The valve block must not be bolted to its subplate half a turn round. A pin, supplied loose and fitted on site, prevents it.

- Block: aluminium, blind hole 3.1 mm across and 4.5 mm deep.
- Between block and subplate lies a plate 1.27 mm thick with a 3.3 mm hole.
- Subplate: ISO 4401-03 pin hole, 4 mm across and 4 mm deep.
- It must stay in the block when the stack is taken apart, and go in with a light hammer.
- No working load: the studs clamp the stack.
- Damp workshop; 2,000 a year.

The pin only has to block a wrong position, so it can be loose in the subplate but must be firm in the block. I turn it from free-cutting steel, 3 mm in diameter, and knurl one half to 3.25 mm. The knurl bites 0.15 mm on diameter into the aluminium's 3.1 mm hole, which forgives a hand-held hammer better than a ground press fit.

It is 9 mm long: 4.5 mm in the block, 1.27 mm through the plate and 3.2 mm into the subplate, which stays clear of the bottom of a 4 mm hole. Both ends are chamfered to start easily, and a short taper joins shank and knurl. Zinc plating keeps it from rusting.

The model, in CadQuery:

```python
"""Locating pin."""

import cadquery as cq

PIN_D = 3
PIN_KNURL_D = 3.25
PIN_L = 9
PIN = [(PIN_D - 0.6, 0), (PIN_D, 0.5), (PIN_D, PIN_L / 2), (PIN_KNURL_D, PIN_L / 2 + 0.5), (PIN_KNURL_D, PIN_L - 0.6), (PIN_KNURL_D - 0.6, PIN_L)]


def section(outline):
    """Half section between a turned outline and the axis."""
    points = [(0, outline[0][1]), *[(d / 2, z) for d, z in outline], (0, outline[-1][1])]
    return cq.Workplane("XZ").polyline(points).close()


pin = section(PIN).revolve(360, (0, 0, 0), (0, 1, 0))

result = pin
```
